Design the carrier that makes a removable cartridge of a walking-assist drive's motor and centres it on the gear. Zero is the housing ledge on which it rests, plus rearward.
- Housing: 37 mm bore from -22 to -16, 54.1 mm room from there to 0, M2.5 threads on 59.2 mm at 50, 170 and 300 degrees.
- Front rotor bearing: 27 mm outside, -18 to -14, held both ways; its threaded retainer is M30 x 0.5, 3 mm thick, ahead of it.
- Stator: 50 mm outside, -9 to -1, with windings 4 mm beyond each end.
- Encoder board: 62 mm across, 1 mm thick, front face at 8.9, three M2 screws on 55.4 mm.
- Rear cover: 64 mm bore from 1.5, centred by this part.

The rotor must run true to the housing within 0.016 mm. Motor torque is 0.4 N m. Gear grease must not pass. It must come out for service. Twenty a year.

Any play at the pilot would spend the 0.016 mm, so I give it none: 37.01 mm in the 37 mm bore. Warming the housing by 40 degrees opens it 0.034 mm, and the sleeve slips in. Two M2.5 threads in the flange let screws jack it out again.

I turn it from 6061-T6, which also leads heat from the stator. Pilot, bearing seat and the cover's register are cut in one chucking. The bearing sits against a 25 mm shoulder, with the retainer's thread in front.

The wall round the stator is 2 mm, and 1.5 mm under the O-ring groove. The flange is 3 mm thick, and its three unevenly spaced holes let the motor go in one way only. Behind the flange the rim is milled away except for three posts 5.5 mm wide. They carry the board, cradle its edge and leave room for the wires between them.

The model, in CadQuery:

```python
"""Stator sleeve. It makes a cartridge of the motor, which goes into the meshed gear last. Its pilot is a light press fit, so that the wave generator has no play to the toothed ring:
it slips into the housing warmed to 60 C, and two of its screws jack it out. Three posts cradle the encoder board.
Z points rearward, and the housing ledge that is the brief's zero lies at z = 34.5 here."""

from math import cos, radians, sin
import cadquery as cq

PITCH = {2: 0.4, 2.5: 0.45, 3: 0.5, 5: 0.8, 6: 1}
CLEAR = {2: 2.2, 2.5: 2.9, 3: 3.4, 5: 5.5, 6: 6.6}
SNUG = 0.01
LEAD_IN = 0.4
GLAND_W = 2
GLAND_DEPTH = 1.15
SQUARE = 75
MOTOR_Z = 36
COVER_Z = 48
NUT_T = 3
CUP_L = 24.5
WAVE_HUB_L = 4
CUP_Z = -12
RIM_Z = CUP_Z + CUP_L
BALL_OD = 27
BALL_W = 4
BALL_Z = (RIM_Z + WAVE_HUB_L, 38)
BALL_SHOULDER = 25
RETAINER_THREAD = 30
RUNOUT_D, RUNOUT_Z = 30.4, (BALL_Z[0] - 0.6, BALL_Z[0] + 0.5)
WEB_BORE = 37
SLEEVE_D = 54
SLEEVE_ROOM = 54.1
WALL_Z = (19, 20.5)
GLAND_Z = (11.5, 21)
SLEEVE_FLANGE, SLEEVE_PCD, POST_W, ABUTMENT_D, ABUTMENT_Z = (34.5, 37.5), 59.2, 5.5, 32, 21.5
STATOR_D = 50
STATOR_Z = 25.5
BOARD_D = 62
BOARD_T = 1
BOARD_Z = 43.4
BOARD_PCD = 55.4
STATOR_SEAT, BOARD_SEAT = STATOR_D + 0.05, BOARD_D + 0.3
REGISTER_D = 64
SMALL_THREAD = 5.8


def polar(r, angle):
    return r * cos(radians(angle)), r * sin(radians(angle))


def bolt_circle(d, count, start=0):
    return [polar(d / 2, start + k * 360 / count) for k in range(count)]


BOARD_HOLES = bolt_circle(BOARD_PCD, 3, 90)
SLEEVE_HOLES = [polar(SLEEVE_PCD / 2, angle) for angle in (50, 170, 300)]  # uneven, so that the motor goes in with its leads at the outlet only
JACK_HOLES = bolt_circle(SLEEVE_PCD, 2, 10)


def chamfered(corners):
    """(diameter, z) or (diameter, z, chamfer) corners as (radius, z) points."""
    points = [cq.Vector(c[0] / 2, c[1]) for c in corners]
    out = []
    for k, (corner, p) in enumerate(zip(corners, points)):
        out += [p + (points[n % len(points)] - p).normalized() * corner[2] for n in (k - 1, k + 1)] if len(corner) > 2 else [p]
    return [(p.x, p.y) for p in out]


def turned(corners):
    return cq.Workplane("XZ").polyline(chamfered(corners)).close().revolve(360, (0, 0, 0), (0, 1, 0))


def tapped(d, depth):
    """The room of a tapped hole under z = 0, with the drilled end below it."""
    drill, extra = d - PITCH[d], 1.6 * PITCH[d]
    return turned([(0, 0), (d, 0), (d, -depth), (drill, -depth), (drill, -depth - extra), (0, -depth - extra - 0.3 * drill)])


def ring(outer, inner, z0, z1):
    return turned([(inner, z0), (outer, z0), (outer, z1), (inner, z1)])


def gland(bore, z):
    """The groove for an O-ring that seals in that bore."""
    return ring(bore + 1, bore - 2 * GLAND_DEPTH, z, z + GLAND_W)


SLEEVE_Z = BALL_Z[0] - NUT_T
SLEEVE_OUTSIDE = [(WEB_BORE + SNUG, SLEEVE_Z, LEAD_IN), (WEB_BORE + SNUG, WALL_Z[0]), (SLEEVE_D, WALL_Z[0], LEAD_IN), (SLEEVE_D, SLEEVE_FLANGE[0]),
                  (REGISTER_D - SNUG, SLEEVE_FLANGE[0]), (REGISTER_D - SNUG, BOARD_Z + BOARD_T, 0.3)]
SLEEVE_FRONT = [(RETAINER_THREAD, SLEEVE_Z, 0.2), (RETAINER_THREAD, RUNOUT_Z[1]), (BALL_OD, RUNOUT_Z[1], 0.3), (BALL_OD, BALL_Z[0] + BALL_W), (BALL_SHOULDER, BALL_Z[0] + BALL_W)]
SLEEVE_REAR = [(BALL_SHOULDER, ABUTMENT_Z), (STATOR_D - 1.2, ABUTMENT_Z), (STATOR_D - 1.2, STATOR_Z), (STATOR_SEAT, STATOR_Z), (STATOR_SEAT, BOARD_Z, LEAD_IN), (BOARD_SEAT, BOARD_Z), (BOARD_SEAT, BOARD_Z + BOARD_T, 0.3)]

between_posts = (
    cq.Workplane("XY", origin=(0, 0, SLEEVE_FLANGE[1]))
    .circle(SQUARE / 2)
    .polarArray(BOARD_PCD / 2, 90, 360, len(BOARD_HOLES))
    .rect(REGISTER_D - STATOR_D, POST_W)
    .extrude(COVER_Z - MOTOR_Z)
)

sleeve = (
    turned(SLEEVE_OUTSIDE + (SLEEVE_FRONT + SLEEVE_REAR)[::-1])
    .cut(ring(RUNOUT_D, BALL_OD, *RUNOUT_Z))
    .cut(ring(SLEEVE_REAR[1][0], ABUTMENT_D, WALL_Z[1], ABUTMENT_Z))  # room under the windings
    .cut(gland(SLEEVE_ROOM, GLAND_Z[1]))
    .cut(between_posts)
    .cut(cq.Workplane("XY").pushPoints(SLEEVE_HOLES).circle(CLEAR[2.5] / 2).extrude(COVER_Z))
    .cut(cq.Workplane("XY").pushPoints(JACK_HOLES).circle(2.5 / 2).extrude(COVER_Z))
)
for x, y in BOARD_HOLES:
    sleeve = sleeve.cut(tapped(2, SMALL_THREAD).translate((x, y, BOARD_Z)))

result = sleeve
```
